The moving table of a ball-screw axis; two per machine, 120 a year. It carries 32 kg and a tilting moment of 100 N m about x; screw thrust peaks at 1,090 N. Datum: its middle for x and y, the axis's underside for z, in mm.

- Four guide blocks, 57 long and 34 wide, tops at z 34, at x ±40, y ±38; M4 threads at ±13, 7 deep.
- Ball nut on z 32: body 28 × 35; flange 48 high, 40 wide, 10 thick, seated at x −53; four M5 on a 38 circle. Screw 16.
- Load plate on z 75: M5 at x ±34, ±61, y ±61.75; dowels at x 0.
- Fixed walls, y ±57.5 to ±67.5, reach z 48; the fixed floor under the nut is at z 6. A fixed cover spans y ±54, z 61.5 to 72; at each end of the axis a cleat under it hangs to z 59.5, across y ±30.
- Sensor flag, either side: M3 at x ±11, z 64.
- Nut's grease nipple: x −60, z 41, reached from both sides.

The table must pass under a fixed cover and still hold a plate above it. So it is U-shaped: a deck with its top at z 58, 3.5 mm below the cover's edge, and two wings that rise outside the cover to z 75. They pass the cover by 2 mm and the walls by 2 mm. The deck passes between the walls with 1.5 mm a side, and under the cover's cleats with 1.5 mm.

I mill it from 6061-T6 bar, 138 mm long, because blocks, nut and load plate all need true faces. The moment puts 100 / 0.076 = about 1,300 N on each rail, little for a 24 mm deck. The thinnest section that the moment passes through is the 8 mm root of each wing: 100 / 0.1235 = about 810 N, 5.75 mm out, bends its 138 mm length to about 3 MPa, which is little too.

A boss hangs between the blocks and holds the nut in a fitted bore with 5 mm of metal below. A 16 mm notch takes the flange. The block screws are sunk to leave 14.5 mm under their heads, so M4 × 20 screws enter 5.5 mm of the 7 mm threads. Cross holes of 6.5 mm lead to the nipple.

The model, in build123d:

```python
"""Small carriage."""

import math
from types import SimpleNamespace as Sizes
from build123d import *

RIGHT = (1, 0, 0)
DOWN = (0, 0, -1)
CUT = Mode.SUBTRACT
CLEARANCE = {3: 3.4, 4: 4.5, 5: 5.5, 6: 6.6, 8: 9, 10: 11}
COUNTERBORE = {4: 7.5, 5: 9.5, 6: 11, 8: 14}
LEAD_IN = 0.5
DOWEL, DOWEL_DEPTH, DOWEL_DRILL = (4, 20), 14, 3.8  # ISO 2338 m6 in H7 holes, reamed through both pieces once they are aligned
BASE_FLOOR = 10
GUIDE_BLOCK = (57, 34, 24)
BLOCK_HOLES = 13
NOTCH = 16
PULLEY_TEETH = 24
KEYED_TEETH = 48
FLAG_HOLES = 11
FLAG = 30
LONG_FLAG = 110  # it keeps the limit sensors of X and Y covered all the way to the buffers
GREASE_HOLE = 6.5
NUT_NIPPLE = (-7, 9)
SMALL = dict(wide=135, wall=48, high=72, rail=38, axis=32, boss=20, carriage=138, blocks=40, wing_screw=5, wing_holes=(-61, -34, 34, 61), screw=16, lead=10,
             nut=(28, 45), flange=(48, 40), circle=38, nut_screw=5, journal=12, seat=10, bearing=(12, 28, 8), size="Small")  # DIN 69051 nut, 7001 bearings
LARGE = dict(wide=170, wall=60, high=90, rail=52, axis=38, boss=26, carriage=138, blocks=40, wing_screw=6, wing_holes=(-38, 38), screw=20, lead=40,
             nut=(36, 54), flange=(58, 44), circle=47, nut_screw=6, journal=15, seat=12, bearing=(15, 32, 9), size="Large")  # four starts, DIN 69051 nut, 7002 bearings
X_MOTOR = Sizes(flange=80, length=112, pilot=70, circle=90, screw=6, shaft=14, reach=35)
Z_MOTOR = Sizes(flange=60, length=150, pilot=50, circle=70, screw=5, shaft=14, reach=30)
X_AXIS = Sizes(**LARGE, name="X", length=1080, at=885, travel=(-780, 90), motor=X_MOTOR, gearing=KEYED_TEETH // PULLEY_TEETH, fold=98.1, inset=0, mounts=(240, 420, 660, 840), grease=600, flag=LONG_FLAG)
Z_AXIS = Sizes(**SMALL, name="Z", length=762, at=98, travel=(-17, 583), motor=Z_MOTOR, gearing=1, fold=70, inset=0, mounts=(291, 471, 711), grease=655, flag=FLAG)


def corners(a, b):
    return [(i * a, k * b) for i in (-1, 1) for k in (-1, 1)]


def block(x0, x1, y0, y1, z0, z1, mode=Mode.ADD):
    with Locations(((x0 + x1) / 2, (y0 + y1) / 2, (z0 + z1) / 2)):
        Box(abs(x1 - x0), abs(y1 - y0), abs(z1 - z0), mode=mode)


def rounds(points, way, d, length, mode=Mode.ADD):
    with Locations(*[Plane(p, z_dir=way) for p in points]):
        Cylinder(d / 2, length, align=(Align.CENTER, Align.CENTER, Align.MIN), mode=mode)


def drill(points, way, d, depth):
    rounds(points, way, d, depth, CUT)


def tap(points, way, m, depth=None):
    drill(points, way, m, depth or 3 * m)


def clear(points, way, m, depth):
    drill(points, way, CLEARANCE[m], depth)


def counterbore(points, way, m, seat_depth, depth):
    drill(points, way, COUNTERBORE[m], seat_depth)
    clear(points, way, m, depth)


def seat(at, way, d, depth):
    """A fitting bore with its lead-in."""
    drill([at], way, d, depth)
    with Locations(Plane(at, z_dir=way)):
        Cone(d / 2 + LEAD_IN, d / 2, LEAD_IN, align=(Align.CENTER, Align.CENTER, Align.MIN), mode=CUT)


def ream(points, way, through=None):
    """A dowel hole; a blind one ends in the point of its drill."""
    drill(points, way, DOWEL[0], through or DOWEL_DEPTH)
    if not through:
        with Locations(*[Plane(p, z_dir=way).offset(DOWEL_DEPTH) for p in points]):
            Cone(DOWEL_DRILL / 2, 0, 0.3 * DOWEL_DRILL, align=(Align.CENTER, Align.CENTER, Align.MIN), mode=CUT)


def figure(plane, outline):
    """A sketch through (u, v) corners; a third number rounds that corner."""
    with BuildSketch(plane) as sketch:
        Polygon(*[p[:2] for p in outline], align=None)
        for radius in {p[2] for p in outline if len(p) > 2}:
            spots = [p[:2] for p in outline if p[2:] == (radius,)]
            fillet([v for v in sketch.vertices() if any(math.dist((v.X, v.Y), p) < 1e-4 for p in spots)], radius)
    return sketch.sketch


def prism(plane, outline, length, mode=Mode.ADD):
    extrude(figure(plane, outline), length, dir=plane.z_dir, mode=mode)


def mirrored(half):
    return [*half, *[(-p[0], *p[1:]) for p in reversed(half)]]


def along_x(x):
    """Sketch plane of (y, z) corners."""
    return Plane.YZ.offset(x)


def wing_dowels(m):
    return [(0, s * (m.wide / 2 - 5.75), m.high + 3) for s in (-1, 1)]


def nut_screws(m):
    k = m.circle / math.sqrt(8)
    return corners(k, k)


def block_screws(m):
    return [(x + u, y + v) for x, y in corners(m.blocks, m.rail) for u, v in corners(BLOCK_HOLES, BLOCK_HOLES)]


def wing_screws(m):
    return [(x, s * (m.wide / 2 - 5.75)) for x in m.wing_holes for s in (-1, 1)]


m = Z_AXIS

h, w, wing, low, deck, top = m.carriage / 2, m.wide / 2, m.wide / 2 - 11.5, BASE_FLOOR + GUIDE_BLOCK[2], m.high - (18 if m is X_AXIS else 14), m.high + 3
with BuildPart() as part:
    prism(along_x(-h), mirrored([(m.boss, m.axis - m.nut[0] / 2 - 5), (m.boss, low), (wing, low), (wing, m.wall + 2), (w, m.wall + 2), (w, top), (wing, top), (wing, deck)]), m.carriage)
    block(-h, NOTCH - h, -m.flange[1] / 2 - 0.5, m.flange[1] / 2 + 0.5, 0, deck, CUT)
    seat((NOTCH - h, 0, m.axis), RIGHT, m.nut[0], m.nut[1] - 8)
    drill([(-h, 0, m.axis)], RIGHT, m.screw + 3, m.carriage)
    tap([(NOTCH - h, y, m.axis + z) for y, z in nut_screws(m)], RIGHT, m.nut_screw)
    counterbore([(x, y, deck) for x, y in block_screws(m)], DOWN, 4, deck - low - 14.5, deck - low)
    tap([(x, y, top) for x, y in wing_screws(m)], DOWN, m.wing_screw)
    ream(wing_dowels(m), DOWN)
    for side in (-1, 1):
        tap([(s * FLAG_HOLES, side * w, m.wall + 16) for s in (-1, 1)], (0, -side, 0), 3)
        drill([(NOTCH - h + NUT_NIPPLE[0], side * wing, m.axis + NUT_NIPPLE[1])], (0, -side, 0), GREASE_HOLE, wing)

result = part.part
```
